- Keeps motor wires away from the bolts that cross a drone's hollow arm.
- Arm: octagonal tube, 23 mm across flats inside and 109 mm long, with a metal shoulder beyond each end.
- M3 bolts cross its axis, measured from the outer end: upright at 13.5 and 87.5 mm, fore-and-aft at 19.5 and 81.5 mm.
- Twelve wires of 2.5 mm, two of 2 mm and one of 1.8 mm share the tube.
- Assembly: the wires are already through when this part slides in. The bolts follow, pushed in blind from outside.
- Load: only the wires' pressure and rotor vibration. It must not wander along the tube.
- It must insulate.
- 200 a year.

Blind bolts and live wires are the whole problem, so every bolt gets a sleeve of its own. The sleeves are 5.8 mm across with a 3.4 mm bore, and widen to 4.8 mm at both mouths to catch a bolt's tip.

A cross of 1.2 mm fins joins them and divides the tube into four corners, with three of the thick wires in each. The fins span 22.5 mm, which leaves 0.5 mm in the tube.

The part is 108.5 mm long, half a millimetre shorter than the tube. The shoulders therefore keep it in place, and each sleeve stays under its bolt hole without any fixing.

Sleeves that cross at right angles inside long fins would need side cores in a mould. Nylon powder printing makes them in one piece without supports, and PA12 insulates and does not chafe the wires.

The part in build123d (millimetres):

```python
"""Arm separator. As long as the arm's tube, so that the shoulders of both sockets keep it in place.

It lies along -x, with z upright. x = 0 is the axis of the boom that the arm carries; the tube's outer end is at x = -19.
"""

from build123d import *

M3_FREE = 3.4
PRINT_PLAY = 0.5
TUBE = 26
TUBE_WALL = 1.5
ARM_FROM, TEE_MOUTH, ROOT_MOUTH, ARM_TO = 19, 45, 94, 128  # along the arm, from the boom's axis
ARM_BOLT_IN, ARM_BOLT_STEP = 6.5, 6
FIN, FIN_SPAN, GUARD_D, GUARD_MOUTH = 1.2, TUBE - 2 * TUBE_WALL - PRINT_PLAY, 5.8, 4.8  # the separators' cross, and their sleeves round the bolts
ARM_BOLTS = [(TEE_MOUTH - ARM_BOLT_IN, -1), (ROOT_MOUTH + ARM_BOLT_IN, 1)]  # the fore-and-aft bolt, and the way to the upright one
TEE_HOLES, SOCKET_HOLES = [[Pos(-along, 0, 0) * Rot(90, 0, 0), Pos(-along - way * ARM_BOLT_STEP, 0, 0)] for along, way in ARM_BOLTS]
plane = Plane.YZ.offset(PRINT_PLAY / 2 - ARM_TO)
length = ARM_TO - ARM_FROM - PRINT_PLAY
bolts = [*TEE_HOLES, *SOCKET_HOLES]

with BuildPart() as cross:
    with BuildSketch(plane):
        Rectangle(FIN_SPAN, FIN)
        Rectangle(FIN, FIN_SPAN)
    extrude(amount=length)
    with Locations(*bolts):
        Cylinder(GUARD_D / 2, FIN_SPAN)
        with Locations(Pos(0, 0, FIN_SPAN / 2), Rot(180, 0, 0) * Pos(0, 0, FIN_SPAN / 2)):
            CounterSinkHole(M3_FREE / 2, GUARD_MOUTH / 2, FIN_SPAN, counter_sink_angle=50)

result = cross.part
```
